One folding arm of a small quadcopter, two per aircraft, 400,000 a year. Datum: hinge axis and the arm's top face.

- Hinge: a 3.7 mm post in a slot of the body's shell, 7.2 mm high, from -1.4 to -8.6. The shell's slanting edge covers the folded arm up to 22 mm out. The arm swings anticlockwise by 110° or 114.5°, depending on its corner.
- A fixed cam wall reaches in to 5.4 mm radius, 116° from the arm at both ends of travel. The arm must click past it by hand and in a crash.
- Rotor axis: 68.5 mm out. Two bushes, 3.0 mm outside with 3.8 mm flanges, seat at +1.0 and -6.3. A 16.2 mm gear turns round the lower one, reaching up to -3.0.
- Motor: 7 x 20 mm can lying along the arm, axis at -6.0, front face 58.6 mm out, with a 3.9 mm pinion. It gets warm, and must come out from below.
- Two 0.55 mm leads run back to the hinge.

A cover closes the underside, held by three 1.4 x 4 mm screws: two 58.0 mm out and 6.75 mm to either side, one 78.5 mm out on the centre line. Its rubber pad presses the motor up with 7 N. A propeller guard's two prongs slide into the cover's nose, 2.8 to 4.8 mm either side of the centre line, their tops at -9.6; the arm keeps them from rising. Peak lift is 0.4 N, rotor torque 5.3 N mm.

Flight loads are small: 0.4 N x 68.5 mm is only 27 N mm at the hinge. Crashes and the click decide the material, and ABS flexes and takes knocks. I mould the arm as a channel open below, with 1.0 mm walls, so motor and leads go in from underneath.

At the root, the eye stands between two tongues tapering from 1.7 to 1.0 mm. Each has a ridge at 5.9 mm radius, so it must bend 0.5 mm to pass the cam wall: one clicks open, the other folded.

Two saddle ribs reach 1.8 mm past the motor's axis and grip the can by 0.08 mm. An end stop takes its rear, and six slots above let heat out.

One 5 mm tube carries both bushes, which keeps them in line. Their seats are 2.96 mm, held to +0.03 / -0.04 so that they grip at both limits. Ribs in the channel guide the leads and pinch them near the hinge.

The part in CadQuery (millimetres):

```python
"""Arm A."""

import math
import cadquery as cq

SIDES = (1, -1)
WALL = 1.1  # pod
THIN = 1.0  # beam
DRAFT = 1.0
FINE_DRAFT = 0.6  # ribs, posts and bores
SMALL_SCREW = (1.4, 4)
SMALL_PILOT = 1.1
EYE_D = 3.9
EYE_TUBE_D = 6.0
TONGUE_ROOT, TONGUE_T, TONGUE_SLOT, TONGUE_GAP = 6.6, 1.7, 1.2, 3.1  # the root's rim is two tapered tongues, strained 1 % at each click
RIDGE_ANGLE = 116
RIDGE_R = 5.9
RIDGE_LAND = 0.5
HOLD_FLANK = 75
ARM_L, ARM_W, ARM_DEPTH = 68.5, 10.7, 12.6
ROOT_TOP, ROOT_BOTTOM, STEP_X, RAMP_X = -1.5, -8.5, (14.5, 22.5), (21, 25)
VENT_X, VENT_Y, VENT_SIZE = (45.1, 49.8, 54.5), 2.1, (2.6, 2.1)
POD_D, POD_NOSE, POD_NOSE_D = 19.4, 3.0, 17.6
POD_TOP = -1.0
POD_NOSE_TOP = -3.2
POD_SEAM = -9.5
CROWN_D, CROWN_TOP, WELL_D, WELL_Z, NECK_D = 16.8, 1.0, 13.6, 0.1, 6.6
POD_VENT_R, POD_VENT_D = 5.0, 2.4
EAR_AT, EAR_D, EAR_TOP, EAR_BOTTOM, SEAM_X = (58.0, 6.75), 3.6, -3.6, -10.7, 55.6
STRIP_T = 1.15
WEB_T = 1.2
KEEL = (TONGUE_ROOT + 1.9, 2.4)
COVER_SCREWS = ((EAR_AT[0], EAR_AT[1]), (EAR_AT[0], -EAR_AT[1]), (ARM_L + 10, 0))  # the one at the nose
LEAD_RIBS = (13, 28)
LEAD_Y = 3.95
LEAD_PINCH = 0.5
MOTOR_D, MOTOR_L, MOTOR_SHAFT, MOTOR_Z, MOTOR_X = 7.0, 20, (1.0, 5), -6.0, ARM_L - 9.9
SADDLE_X, SADDLE_GRIP, SADDLE_REACH = (41.5, 57.0), 0.08, 1.8
PINION_L = 3.6
PINION_X = MOTOR_X + MOTOR_SHAFT[1] - PINION_L  # pressed on until it is flush with the shaft's end
BUSH_BORE = 1.5
BUSH_D = 3.0
BUSH_L = 2.0
BUSH_GRIP = 0.04
TUBE_D = 5.0
TUBE_BOTTOM = -6.3
KEY_W = 9.8
PRONG_W = (2.0, 1.3)


def tan(angle):
    return math.tan(math.radians(angle))


def polar(radius, angle, centre=(0, 0)):
    return centre[0] + radius * math.cos(math.radians(angle)), centre[1] + radius * math.sin(math.radians(angle))


def oblong(x0, x1, y0, y1):
    (x0, x1), (y0, y1) = sorted((x0, x1)), sorted((y0, y1))
    return [(x0, y0), (x1, y0), (x1, y1), (x0, y1)]


def inset(points, by):
    """The polygon with every side moved inward."""
    corners = [cq.Vector(*p) for p in points]
    turn = math.copysign(1, sum(a.cross(b).z for a, b in zip(corners, corners[1:] + corners[:1])))
    normals = [cq.Vector(0, 0, turn).cross(b - a).normalized() for a, b in zip(corners, corners[1:] + corners[:1])]
    return [(c + (m + n) * (by / (1 + m.dot(n)))).toTuple()[:2] for c, m, n in zip(corners, normals[-1:] + normals, normals)]


def level(z):
    return cq.Workplane("XY", origin=(0, 0, z))


def polygon(points, z):
    return level(z).polyline(points).close()


def loft(*sections):
    """A straight-sided solid between outlines at different heights."""
    return cq.Workplane(obj=cq.Solid.makeLoft([section.val() for section in sections], True))


def block(points, z0, z1, draft=0.0):
    """A prism from z0 to z1 that narrows toward z1 by the draft."""
    if draft:
        return loft(polygon(points, z0), polygon(inset(points, abs(z1 - z0) * tan(draft)), z1))
    return polygon(points, z0).extrude(z1 - z0)


def across(profile):
    """A side profile (x, z) drawn out across the product."""
    return cq.Workplane("XZ").polyline(profile).close().extrude(60, both=True)


def lengthwise(profile, x0, x1):
    """A section (y, z) drawn out along the product."""
    return cq.Workplane("YZ", origin=(x0, 0, 0)).polyline(profile).close().extrude(x1 - x0)


def turned(at, profile):
    """A profile (radius, z) revolved about an upright axis."""
    return cq.Workplane("XZ", origin=(*at, 0)).polyline(profile).close().revolve(360, (0, 0, 0), (0, 1, 0))


def peg(at, d, z0, z1, draft=0.0):
    """A round peg or hole of diameter d at z0 that narrows toward z1 by the draft."""
    return turned(at, [(0, z0), (d / 2, z0), (d / 2 - abs(z1 - z0) * tan(draft), z1), (0, z1)])


def pilot(at, d, z0, z1, lead=0.3):
    """A cored hole with a lead-in at its mouth z0."""
    return turned(at, [(0, z0), (d / 2 + lead, z0), (d / 2, z0 + math.copysign(lead, z1 - z0)), (d / 2, z1), (0, z1)])


def half_width(z):
    """Half the arm's width at a height below its top."""
    return ARM_W / 2 - (z + ARM_DEPTH) * tan(DRAFT)


def on_rim(angle, way, steps, centre=(0, 0)):
    """Points (radius, distance along the rim) counted from an angle."""
    return [polar(radius, angle + way * math.degrees(along / RIDGE_R), centre) for radius, along in steps]


def pod_outline(by, z, nose=POD_NOSE):
    """The pod's egg shape: a round drum and a smaller nose."""
    big, small = POD_D / 2 - by, POD_NOSE_D / 2 - by
    turn = math.degrees(math.acos((big - small) / nose))
    a, b = polar(big, turn, (ARM_L, 0)), polar(small, turn, (ARM_L + nose, 0))
    return (
        level(z)
        .moveTo(*a)
        .threePointArc((ARM_L - big, 0), (a[0], -a[1]))
        .lineTo(b[0], -b[1])
        .threePointArc((ARM_L + nose + small, 0), b)
        .close()
    )


def pod_section(depth, z):
    return pod_outline(depth + abs(z - POD_SEAM) * tan(1.5), z)


def beam_section(depth, z, end):
    half = half_width(z) - depth
    return level(z).pushPoints([((end - half) / 2, 0)]).slot2D(end + half, 2 * half)


def arm_underside():
    return [(-20, ROOT_BOTTOM), (RAMP_X[0], ROOT_BOTTOM), (RAMP_X[1], -ARM_DEPTH), (SEAM_X - 0.2, -ARM_DEPTH), (SEAM_X, POD_SEAM), (ARM_L + 30, POD_SEAM)]


def root_step(hand, shift=0.0):
    """Plan of the root's lowered top, which passes under the shell's edge."""
    middle, lean = sum(STEP_X) / 2 + shift, (STEP_X[1] - STEP_X[0]) / ARM_W * 8
    return [(-10, -8 * hand), (middle - lean, -8 * hand), (middle + lean, 8 * hand), (-10, 8 * hand)]


def saddle(x, half):
    """A rib whose two flanks reach past the motor's axis and grip its can."""
    radius, bottom = (MOTOR_D - SADDLE_GRIP) / 2, MOTOR_Z - SADDLE_REACH
    axis = MOTOR_Z + SADDLE_GRIP / 2
    can = (
        cq.Workplane("YZ", origin=(x - 1, 0, 0))
        .moveTo(radius, axis)
        .threePointArc((0, axis + radius), (-radius, axis))
        .lineTo(-radius, bottom + 0.6)
        .lineTo(-radius - 0.4, bottom)
        .lineTo(radius + 0.4, bottom)
        .lineTo(radius, bottom + 0.6)
        .close()
        .extrude(2)
    )
    return block(oblong(x - 0.65, x + 0.65, -half, half), -0.5, bottom, FINE_DRAFT).cut(can)


hand = 1

centre, inner = (ARM_L, 0), half_width(ROOT_BOTTOM) - THIN
beam = (
    loft(*[beam_section(0, z, ARM_L) for z in (-ARM_DEPTH, 0)])
    .faces(">Z").edges().fillet(0.5)
    .cut(loft(polygon(root_step(hand), ROOT_TOP), polygon(root_step(hand, 1.0), 0.5)))
)
channel = (
    loft(*[beam_section(THIN, z, ARM_L) for z in (-ARM_DEPTH - 1, -THIN)])
    .cut(block(root_step(hand, 1.5), ROOT_TOP - THIN, 1))
    .cut(across([(MOTOR_X + 0.1, -15), (MOTOR_X, MOTOR_Z + MOTOR_D / 2), (MOTOR_X - 0.05, 1), (90, 1), (90, -15)]))
)
nose = loft(*[pod_section(0, z) for z in (POD_SEAM, POD_NOSE_TOP)]).faces(">Z").edges().fillet(0.9)

part = beam.union(nose)
drum, lean = POD_D / 2 - 0.15, (POD_TOP - POD_SEAM) * tan(1.5)
part = part.union(turned(centre, [
    (0, POD_SEAM), (drum, POD_SEAM), (drum - lean, POD_TOP - 0.5), (drum - lean - 0.4, POD_TOP), (CROWN_D / 2, POD_TOP), (CROWN_D / 2 - 0.1, CROWN_TOP - 0.5),
    (CROWN_D / 2 - 0.6, CROWN_TOP), (WELL_D / 2 + 0.3, CROWN_TOP), (WELL_D / 2, WELL_Z), (NECK_D / 2, WELL_Z), (NECK_D / 2 - 0.2, CROWN_TOP), (0, CROWN_TOP),
]))
for side in SIDES:
    part = part.union(turned((EAR_AT[0], side * EAR_AT[1]), [(0, POD_SEAM), (EAR_D / 2, POD_SEAM), (EAR_D / 2 - 0.1, EAR_TOP - 0.5), (EAR_D / 2 - 0.6, EAR_TOP), (0, EAR_TOP)]))
part = part.cut(across([(-20, -20), *arm_underside(), (ARM_L + 30, -20)]))
part = part.cut(channel)
part = part.cut(loft(*[pod_section(WALL, z) for z in (POD_SEAM, POD_NOSE_TOP - WALL)]))
room = drum - THIN - lean
part = part.cut(turned(centre, [(0, POD_NOSE_TOP - 2), (room + 0.05, POD_NOSE_TOP - 2), (room, POD_TOP - WALL), (WELL_D / 2 + 0.4, POD_TOP - WALL), (WELL_D / 2 + 0.3, WELL_Z - WALL), (0, WELL_Z - WALL)]))

# Root: the eye between two tapered tongues, each with a click ridge; the slots beside them end round
thin, thick = (half_width(ROOT_TOP - THIN) - t for t in (THIN, TONGUE_T))
for side in SIDES:
    taper = [(0, thin + 0.5), (0, thin), (TONGUE_ROOT, thick), (KEEL[0], thick), (KEEL[0] + 3, thin + 0.5)]
    part = part.union(block([(x, side * y) for x, y in taper], ROOT_TOP - THIN, ROOT_BOTTOM, FINE_DRAFT))
end = (TONGUE_ROOT - TONGUE_SLOT / 2, thick + (thin - thick) * TONGUE_SLOT / 2 / TONGUE_ROOT - TONGUE_SLOT / 2)
outer, near = end[1] + TONGUE_SLOT / 2, end[1] - TONGUE_SLOT / 2
part = part.cut(
    level(ROOT_TOP - THIN - 0.1)
    .moveTo(0, thin)
    .threePointArc((-thin, 0), (0, -thin))
    .lineTo(end[0], -outer)
    .threePointArc((TONGUE_ROOT, -end[1]), (end[0], -near))
    .lineTo(0, -(EYE_TUBE_D / 2 - 0.1))
    .lineTo(0, EYE_TUBE_D / 2 - 0.1)
    .lineTo(end[0], near)
    .threePointArc((TONGUE_ROOT, end[1]), (end[0], outer))
    .close()
    .extrude(3)
)
part = part.cut(block(oblong(-8, -1, -TONGUE_GAP, TONGUE_GAP), 0, ROOT_BOTTOM - 1, -FINE_DRAFT))
part = part.union(peg((0, 0), EYE_TUBE_D, ROOT_TOP, ROOT_BOTTOM, FINE_DRAFT))
part = part.cut(turned((0, 0), [(0, ROOT_BOTTOM), (EYE_D / 2, ROOT_BOTTOM), (EYE_D / 2 + 0.07, ROOT_TOP - 0.2), (EYE_D / 2 + 0.27, ROOT_TOP), (0, ROOT_TOP)]))
for side in SIDES:
    ridge = [(RIDGE_R - 1.2, -1.2 / tan(HOLD_FLANK)), (RIDGE_R, 0), (RIDGE_R, RIDGE_LAND), (RIDGE_R - 1.2, RIDGE_LAND + 1.1)]
    part = part.union(block(on_rim(side * RIDGE_ANGLE, side, ridge), ROOT_BOTTOM, ROOT_TOP, FINE_DRAFT))

# Web and cross wall that tie the eye into the arm
part = part.union(block(oblong(EYE_TUBE_D / 2 - 0.5, KEEL[0], -KEEL[1] / 2, KEEL[1] / 2), ROOT_BOTTOM, ROOT_TOP - 0.5, -FINE_DRAFT))
part = part.union(block(oblong(KEEL[0] - WEB_T - 0.2, KEEL[0] - 0.2, -hand * (inner + 0.4), hand * 2.3), ROOT_BOTTOM + STRIP_T, ROOT_TOP - 0.5, -FINE_DRAFT))
part = part.union(block(oblong(KEEL[0] - 0.5, LEAD_RIBS[0], -WEB_T / 2, WEB_T / 2), ROOT_BOTTOM + STRIP_T, ROOT_TOP - 0.5, -FINE_DRAFT))

# A rib that pinches the leads against one wall and one that guides them, the motor's saddles and its end stop
for x, bottom, reach in zip(LEAD_RIBS, (ROOT_BOTTOM, -ARM_DEPTH), (LEAD_Y - LEAD_PINCH / 2, 1)):
    part = part.union(block(oblong(x - 0.6, x + 0.6, -hand * (inner + 0.4), hand * reach), bottom + STRIP_T, -0.5 + ROOT_TOP * (x < STEP_X[1]), -FINE_DRAFT))
mouth, pinch = ROOT_BOTTOM + STRIP_T, LEAD_Y - LEAD_PINCH / 2
part = part.cut(lengthwise([(hand * (pinch - 0.9), mouth - 0.1), (hand * (pinch + 0.1), mouth - 0.1), (hand * (pinch + 0.1), mouth + 0.9)], LEAD_RIBS[0] - 1, LEAD_RIBS[0] + 1))
for x in SADDLE_X:
    part = part.union(saddle(x, inner + 0.3))
part = part.union(block(oblong(MOTOR_X - MOTOR_L - THIN, MOTOR_X - MOTOR_L - 0.05, -inner - 0.3, inner + 0.3), MOTOR_Z + 2.2, -0.5, -FINE_DRAFT))
part = part.cut(block(oblong(MOTOR_X - 1, MOTOR_X + 2.5, -1.1, 1.1), MOTOR_Z + 1.1, POD_SEAM - 1, -FINE_DRAFT))
part = part.cut(block(oblong(PINION_X - 0.4, PINION_X + 1, -2.4, 2.4), MOTOR_Z + 2.4, POD_SEAM - 1, -FINE_DRAFT))

# Ribs over the guard's prongs, the nose screw's boss, and the tube for both bushes
for side in SIDES:
    y = side * (KEY_W - PRONG_W[0]) / 2
    part = part.union(block(oblong(ARM_L + 7.9, ARM_L + 10, y - WEB_T / 2, y + WEB_T / 2), POD_SEAM, POD_NOSE_TOP - 1, -FINE_DRAFT))
part = part.union(peg(COVER_SCREWS[2], 3.0, POD_SEAM, POD_NOSE_TOP - 1, -FINE_DRAFT))
part = part.union(peg(centre, TUBE_D, TUBE_BOTTOM, WELL_Z - 0.5, -DRAFT))
part = part.cut(peg(centre, BUSH_BORE + 0.5, TUBE_BOTTOM, CROWN_TOP, -FINE_DRAFT))
part = part.cut(pilot(centre, BUSH_D - BUSH_GRIP, CROWN_TOP, CROWN_TOP - BUSH_L, 0.2))
part = part.cut(pilot(centre, BUSH_D - BUSH_GRIP, TUBE_BOTTOM, TUBE_BOTTOM + BUSH_L, 0.2))
for at in COVER_SCREWS:
    part = part.cut(pilot(at, SMALL_PILOT, POD_SEAM, EAR_BOTTOM + SMALL_SCREW[1] + 1, 0.2))

# Cooling holes over the motor and in the pod's well
part = part.cut(
    level(-THIN - 0.3)
    .pushPoints([(x, side * VENT_Y) for x in VENT_X for side in SIDES])
    .slot2D(*VENT_SIZE)
    .extrude(3)
)
part = part.cut(
    cq.Workplane("XY", origin=(*centre, -THIN - 0.3))
    .polarArray(POD_VENT_R, 45, 360, 4)
    .slot2D(POD_VENT_D + 1.6, POD_VENT_D, 90)
    .extrude(3)
)

result = part
```
